Three water cylinders in a small robot arm each lie between two of these plates and tilt with them on an M3 pin, so 120,000 are needed a year. From the pin, the cylinder's axis runs forward, 11 mm above it. The barrel is a 5 mL syringe, 13.6 mm across, with a 2 mm flange centred 70 mm ahead; the flange's wings reach out past both plates and are 15.9 mm high where they enter. The plates stand 14 mm apart, or 14.8 mm in one cylinder. A 3 mm cross plate ties them, centred 0.5 mm ahead of the pin; its tabs are 8 mm high and centred on the cylinder's axis. Each pair takes 17 N of push and 11 N of pull. No glue is used.

The flange's wings are the only strong grip that a syringe offers, so each plate ends in a slotted head that they pass through. The slot is 2.3 x 16.2 mm, 0.3 mm larger than the wing each way. The head is 11 x 22 mm, which leaves 2.9 mm of wood above and below the slot. On the pull these strips carry 5.5 N / 17.4 mm² = 0.3 MPa.

Behind the head runs a rail 13 mm wide, level with the barrel, and at its end a leg 9.5 mm wide drops to the 3.3 mm pin hole. Since the pin is 11 mm off the axis, half the push bends the rail with 8.5 x 11 = 94 N mm. Just ahead of the leg, where the rail alone carries it, that gives 94 / 85 = 1.1 MPa.

So 3 mm plywood is ample, and a laser cuts the slots with square corners. The cross plate's slot is 7.9 mm high and pinches its tab.

The part in build123d (millimetres):

```python
"""Cradle side."""

from build123d import *

PLY = 3
TAB_GRIP = 0.1  # a closed slot is as wide as the sheet, and this much shorter than its tab
PLAY = 0.3
PIVOT_HOLE = 3.3
FLANGE_T = 2
CRADLE_OFFSET = 11
RAIL_W = 13
CRADLE_FLANGE, CRADLE_HEAD_L, CRADLE_HEAD_W, CRADLE_HEAD_R = 70, 11, 22, 2
LEG_W, LEG_R = 9.5, 3.5
WING_SLOT, FLANGE_SLOT = 16.2, FLANGE_T + PLAY
CRADLE_END_AT = 0.5
TAB = 8


def corners(sketch, *points):
    """The sketch's corners nearest to the points."""
    return [sketch.vertices().sort_by_distance(Vector(p))[0] for p in points]


rear, rail_low, rail_top = -LEG_W / 2, CRADLE_OFFSET - RAIL_W / 2, CRADLE_OFFSET + RAIL_W / 2
with BuildPart() as side:
    with BuildSketch() as plan:
        Polygon((rear, rear), (-rear, rear), (-rear, rail_low), (CRADLE_FLANGE, rail_low), (CRADLE_FLANGE, rail_top), (rear, rail_top), align=None)
        fillet(corners(plan, (rear, rear), (-rear, rear)), LEG_R)
        fillet(corners(plan, (rear, rail_top), (-rear, rail_low)), CRADLE_HEAD_R)
        with Locations((CRADLE_FLANGE, CRADLE_OFFSET)):
            RectangleRounded(CRADLE_HEAD_L, CRADLE_HEAD_W, CRADLE_HEAD_R)
            Rectangle(FLANGE_SLOT, WING_SLOT, mode=Mode.SUBTRACT)
        with Locations((CRADLE_END_AT, CRADLE_OFFSET)):
            Rectangle(PLY, TAB - TAB_GRIP, mode=Mode.SUBTRACT)
        Circle(PIVOT_HOLE / 2, mode=Mode.SUBTRACT)
    extrude(amount=PLY)

result = side.part
```
